- Carries a chain guard at a fixed distance from a pod's side plate; two posts share one guard.
- Datum: the outer face of the side plate, which is 5 mm thick steel.
- The guard's inner face sits 46.5 mm out and is held by an M6 screw.
- Chain and sprocket teeth run past; keep within 16 mm of the post's axis.
- A plastic filler between the chain's runs slides along the post's flank. Filler and side plate are cut to suit the post's diameter.
- Worst load: 730 N sideways at the outer end, when someone leans 300 N on the guard's far tip.
- Mud, rain and chain oil.
- 120 a year.

Bending at the side plate decides the diameter: 730 N × 46.5 mm = 34 Nm. A 12 mm bar sees 200 MPa, below the 235 MPa yield of S235. A 10 mm bar would see 346 MPa and bend.

The post is plain bright bar, faced and chamfered 0.5 mm. Its round, smooth flank lets the filler slide, and it stays well inside the 16 mm left by the chain.

It is 51.5 mm long: 46.5 mm outside the plate and 5 mm in it. It can therefore pass through a hole and be welded there, rather than stand on the surface. The outer end is tapped M6, 14 mm deep. The thread is masked when the housing is powder coated.

The part in build123d (millimetres):

```python
"""Guard post. z = 0 is its inner end, flush with the side plate's inner face; the plate's outer face, the datum, is at z = 5."""

from functools import cache
from build123d import *

PITCH = {4: 0.7, 6: 1, 8: 1.25, 10: 1.5, 12: 1.75}
HALF = 76
PLATE = 5
INSIDE = HALF - PLATE
GUARD_U = 125
GUARD_T = 2.5
POST_D, POST_L, POST_TAP = 12, GUARD_U - GUARD_T - INSIDE, 14
BASE = (Align.CENTER, Align.CENTER, Align.MIN)
CUT = Mode.SUBTRACT


def outline(corners, plane=Plane.XY):
    """A closed sketch through corners (x, y) or (x, y, radius)."""
    with BuildSketch(plane) as shape:
        Polygon(*[c[:2] for c in corners], align=None)
        for x, y, r in (c for c in corners if len(c) == 3):
            fillet(shape.vertices().sort_by_distance((x, y, 0))[0], r)
    return shape.sketch


def turned(profile):
    """A solid of revolution about z from (diameter, z) corners."""
    with BuildPart() as part:
        revolve(outline([(d / 2, z) for d, z in profile], Plane.XZ), Axis.Z)
    return part.part


def blind_thread(d, mouth, depth, way):
    """A tapped hole on the z axis, with the tap drill's run-on and point."""
    core, floor = d - PITCH[d], mouth + way * (depth + 3 * PITCH[d])
    add(turned([(0, mouth), (d, mouth), (d, mouth + way * depth), (core, mouth + way * depth), (core, floor), (0, floor + way * 0.3 * core)]), mode=CUT)


@cache
def make_guard_post():
    with BuildPart() as post:
        Cylinder(POST_D / 2, POST_L, align=BASE)
        chamfer(post.edges().filter_by(GeomType.CIRCLE), 0.5)
        blind_thread(6, POST_L, POST_TAP, -1)
    return post.part


result = make_guard_post()
```
